A laser rangefinder looks straight down out of a plastic housing on the side of a survey drone. This piece holds the rangefinder in place and carries its window.

The datum is the underside of the housing's wall, which is 1.8 mm thick with a 12.2 mm hole. The rangefinder's M12 x 0.5 barrel comes through that hole and stands 5 mm below the wall; its body is wider and stays inside. The window is a glass disc, 15 mm across and 1 mm thick, bonded in. It should sit lower than the frame's underside, which is 12.5 mm below the datum, so that a cloth reaches it. The laser needs a straight, open way down the middle.

It lives outdoors in rain and dust, from -30 to +50 °C, and carries only its own weight and knocks from handling. 200 a year.

Everything here is round about one axis, so I turn it from 6061 bar and anodise it against the weather.

The top end has an M12 x 0.5 thread, 6 mm deep, for the 5 mm of barrel that comes through. Screwed up, the piece clamps the housing's wall between itself and the rangefinder's body, so it needs no screws. A dry joint would let rain in, though, and could work loose as the plastic creeps and the drone shakes. So a thin bead of neutral-cure silicone goes on the top face before the piece is screwed up; it seals the joint and keeps the piece from turning. Below the thread the bore carries on at 11.5 mm.

The piece is 31 mm long, which puts the window's face 18 mm below the frame's underside. The window lies in a seat 15.1 mm across and 1.5 mm deep, so the glass stands 0.5 mm back from the rim and is not the first thing to touch the ground. A ledge 1.8 mm wide behind it takes the adhesive.

The outside is 15 mm over the thread, for a 1.5 mm wall, and widens to 17 mm round the window.

The part in CadQuery (millimetres):

```python
"""Altimeter barrel, drawn upside down: z = 0 is the underside of the housing's wall, and z runs down to the window."""

import cadquery as cq

LENS_THREAD = 12
LENS_PITCH = 0.5
WINDOW_D, WINDOW_T = 15, 1
BARREL_D = 17
BARREL_H = 31

# A lens holder: tapped from behind, with a seat for its window in front.
seat = WINDOW_D / 2 + 0.05

BARREL_OUTSIDE = [
    (BARREL_D / 2 - 1, 0),
    (BARREL_D / 2 - 1, BARREL_H - 9),
    (BARREL_D / 2, BARREL_H - 8),
    (BARREL_D / 2, BARREL_H - 0.3),
    (BARREL_D / 2 - 0.3, BARREL_H),
]
BARREL_THREAD_L = 6

bore = (LENS_THREAD - LENS_PITCH) / 2
barrel = (
    cq.Workplane("XZ")
    .polyline([
        (LENS_THREAD / 2, 0),
        *BARREL_OUTSIDE,
        (seat, BARREL_H),
        (seat, BARREL_H - WINDOW_T - 0.5),
        (bore, BARREL_H - WINDOW_T - 0.5),
        (bore, BARREL_THREAD_L),
        (LENS_THREAD / 2, BARREL_THREAD_L),
    ])
    .close()
    .revolve(360, (0, 0, 0), (0, 1, 0))
)

result = barrel
```
